At the end of each arm of a delivery drone, one piece must hold the motor above and house its speed controller below, out of the rain. Datum: where the motor's axis (z, up) crosses the arm's axis (x, outward).

- Arm: aluminium tube 25 mm outside, ending at x −48. A fairing 28.6 mm across covers it up to x −93.
- Motor: 67 mm across, seated at z 11, four M4 screws from below on a 32 mm circle, 19.8 mm pilot 2 mm deep. Its three leads come down at x 22.
- Controller: round board, 62 mm, top face at z −8.5, with parts and loops of cable above it. Four M3 screws on a 27 mm radius, at 45° to the arm, hold board and cover.
- Cover: 68 mm disc against z −14, with posts that reach 32.2 mm from the axis.
- Cables pass from tube to controller.
- Peak thrust 64 N, torque 1.65 N m.

Quantity: 600 a year.

Motor, tube and board must keep their places on one another, so this is a single piece of 6061-T6: milled from below and above, then bored for the tube on a lathe.

The pod is 68 mm across like its cover, with a 1.7 mm wall round a 64.6 mm room. A 2.5 mm deck carries the motor and leaves 17 mm over the board. It has a 20 mm pilot hole, four 4.5 mm screw holes and a 10 mm port for the leads. Four bosses inside stop the board at z −8.5 and are tapped M3, 9 mm deep.

The socket takes 45 mm of tube in a 25.2 mm bore, to be bonded. Thrust bends it by 64 x 0.093 = 6 N m at the mouth; two M2.5 cross screws, 13 mm further in, back up the glue. A step stops the tube at x −48, and a 16 mm passage leads the cables on. Outside, the socket starts flush with the fairing at 28.6 mm and grows to 31.

The part in build123d (millimetres):

```python
"""Motor mount."""

import math
from build123d import *

TUBE_X = (-503, -48)
FAIRING = [(-276, 21.5), (-180, 18.5), (-93, 14.3)]  # x, radius
SOCKET_X, SOCKET_D, SOCKET_BORE, SOCKET_SCREW_X, CABLE_PORT_D = (-93, -36), 31, 25.2, -80, 16
POD_D, POD_Z, POD_ROOM_D, DECK_T, POD_CHAMFER, NECK_R = 68, (-14, 11), 64.6, 2.5, 2.5, 10.2
POD_SCREW_R, POD_BOSS_R, POD_THREAD, POD_DRILL = 27, 4.5, 9, 12
ESC_TOP = -8.5
LEAD_X = 22
LEAD_PORT_D = 10
MOTOR_BOLT_CIRCLE = 32
MOTOR_PILOT = 20
BOTTOM = (Align.CENTER, Align.CENTER, Align.MIN)


def polar(radius, degrees):
    return radius * math.cos(math.radians(degrees)), radius * math.sin(math.radians(degrees))


def block(x0, x1, y0, y1, z0, z1):
    return Solid.make_box(x1 - x0, y1 - y0, z1 - z0, Plane((x0, y0, z0)))


def rod(diameter, start, end):
    way = Vector(end) - Vector(start)
    return Solid.make_cylinder(diameter / 2, way.length, Plane(start, z_dir=way))


POD_SCREWS = [polar(POD_SCREW_R, 45 + 90 * k) for k in range(4)]
MOTOR_SCREWS = [polar(MOTOR_BOLT_CIRCLE / 2, 45 + 90 * k) for k in range(4)]


def turned_about_x(*profile):
    with BuildPart() as body:
        with BuildSketch(Plane.XZ):
            Polygon(*profile, align=None)
        revolve(axis=Axis.X)
    return body.part


def pod_outline(neck_end=SOCKET_X[1]):
    with BuildSketch() as outline:
        Circle(POD_D / 2)
        Rectangle(-neck_end, SOCKET_D + 1, align=(Align.MAX, Align.CENTER))
    return outline.sketch


def pod_room():
    """The room for the speed controller, between its four bosses."""
    with BuildSketch() as room:
        Circle(POD_ROOM_D / 2)
        with PolarLocations(POD_SCREW_R + 5, 4, 45):
            SlotCenterToCenter(10, 2 * POD_BOSS_R, mode=Mode.SUBTRACT)
        fillet(room.vertices().filter_by(lambda v: abs(v.Y) > 1 and math.hypot(v.X, v.Y) > POD_ROOM_D / 2 - 0.1), 3.2)
    return room.sketch


(low, high), (mouth, neck), radius = POD_Z, SOCKET_X, SOCKET_D / 2
with BuildPart() as mount:
    with BuildSketch(Plane.XY.offset(low)) as outline:
        add(pod_outline())
        fillet(outline.vertices().group_by(Axis.X)[1], NECK_R)
    extrude(amount=high - low)
    with BuildSketch(Plane.XZ.rotated((0, 0, -135))):
        Polygon((POD_D / 2 - POD_CHAMFER - 1, high + 1), (POD_D / 2 + 1, high + 1), (POD_D / 2 + 1, high - POD_CHAMFER - 1), align=None)
    revolve(axis=Axis.Z, revolution_arc=270, mode=Mode.SUBTRACT)
    with Locations([(*polar(POD_D / 2 + 1, side * 135), high - POD_CHAMFER - 1.02) for side in (-1, 1)]):  # the chamfer runs out at the neck
        Cone(0, 5, 5, align=BOTTOM, mode=Mode.SUBTRACT)
    add(turned_about_x((mouth, 0), (mouth, FAIRING[-1][1]), (mouth + 6, radius), (neck, radius), (neck, 0)))
    add([block(neck - 0.5, 0, -20, 20, z, z + 10) for z in (high, low - 10)], mode=Mode.SUBTRACT)
    port, bore = CABLE_PORT_D / 2, SOCKET_BORE / 2
    add(turned_about_x((mouth, 0), (mouth, bore + 0.5), (mouth + 0.5, bore), (TUBE_X[1], bore), (TUBE_X[1], bore - 1.3), (neck - 1, bore - 1.3), (neck - 1, port), (-25, port), (-25, 0)), mode=Mode.SUBTRACT)
    add(rod(2.5, (SOCKET_SCREW_X, -20, 0), (SOCKET_SCREW_X, 20, 0)), mode=Mode.SUBTRACT)
    add(rod(POD_ROOM_D, (0, 0, low), (0, 0, ESC_TOP)), mode=Mode.SUBTRACT)
    extrude(Pos(0, 0, ESC_TOP) * pod_room(), amount=high - DECK_T - ESC_TOP, mode=Mode.SUBTRACT)
    with Locations([(x, y, ESC_TOP) for x, y in POD_SCREWS]):
        Cylinder(1.5, POD_THREAD, align=BOTTOM, mode=Mode.SUBTRACT)
        Cylinder(1.25, POD_DRILL, align=BOTTOM, mode=Mode.SUBTRACT)
    with BuildSketch(Plane.XY.offset(high)):  # motor face: four M4 on 32, pilot 20
        Circle(MOTOR_PILOT / 2)
        with Locations(MOTOR_SCREWS):
            Circle(2.25)
        with Locations((LEAD_X, 0)):
            Circle(LEAD_PORT_D / 2)
    extrude(amount=-DECK_T, mode=Mode.SUBTRACT)

result = mount.part
```
